The front and the back of a robot's box head are the same panel, so 50 robots a year need 100. It spans the head's full width of 100 mm between a floor and a top 76 mm apart, both glued to its edges. At each end it receives a side wall 5 mm thick, flush with the head's side, whose end stops 3 mm behind the panel's outer face. The front one carries a pair of paper eyes, 75 × 40 mm, stuck on the outside, which must therefore be flat. The head slides on its supports, and every 10 g costs the small motor about 1 N·mm, so weight matters. A hand can lean on the top edge with 50 N. The shop works a panel from one face.

Light, flat outside and stiff enough to lean on: 5 mm plywood gives the last two, and a hollow on the inside gives the first.

The relief is 80 × 60 mm and 2 mm deep, which takes off about 6.5 g a panel, or 1.3 N·mm of drag for the pair. It leaves 3 mm of wood. Even if all 50 N went through that section, it would be 50/(100 × 3) = 0.17 N/mm², so strength isn't the limit. What needs the full thickness is the glue: an 8 mm rim along the top and bottom keeps those edges 5 mm wide.

At each end a rebate 5 mm wide and 2 mm deep takes the side wall and leaves the 3 mm in front of it. Between rebate and relief a 5 mm land stays at full thickness, so the side wall has a shoulder to locate against. Rebates and relief are on the same face, and one set-up does it all.

CAD program (CadQuery, mm):

```python
"""Head face."""

import cadquery as cq

WIDTH = 100
PLY = 5
HEAD_H = 76
REBATE = 2
RELIEF_L, RELIEF_RIM, RELIEF_R, RELIEF_DEPTH = 80, 8, 6, 2
UPRIGHT = (True, False)


def front_blank(height):
    """A full-width wall, inside up, with a rebate for each side wall."""
    wall = cq.Workplane("XY").rect(WIDTH, height, centered=UPRIGHT).extrude(PLY)
    rebates = (
        cq.Workplane("XY", origin=(0, 0, PLY))
        .pushPoints([(-(WIDTH - PLY) / 2, 0), ((WIDTH - PLY) / 2, 0)])
        .rect(PLY, height, centered=UPRIGHT)
        .extrude(-REBATE)
    )
    return wall.cut(rebates)


relief = (
    cq.Workplane("XY", origin=(0, HEAD_H / 2, PLY))
    .rect(RELIEF_L, HEAD_H - 2 * RELIEF_RIM)
    .extrude(-RELIEF_DEPTH)
    .edges("|Z")
    .fillet(RELIEF_R)
)
face = front_blank(HEAD_H).cut(relief)

result = face
```
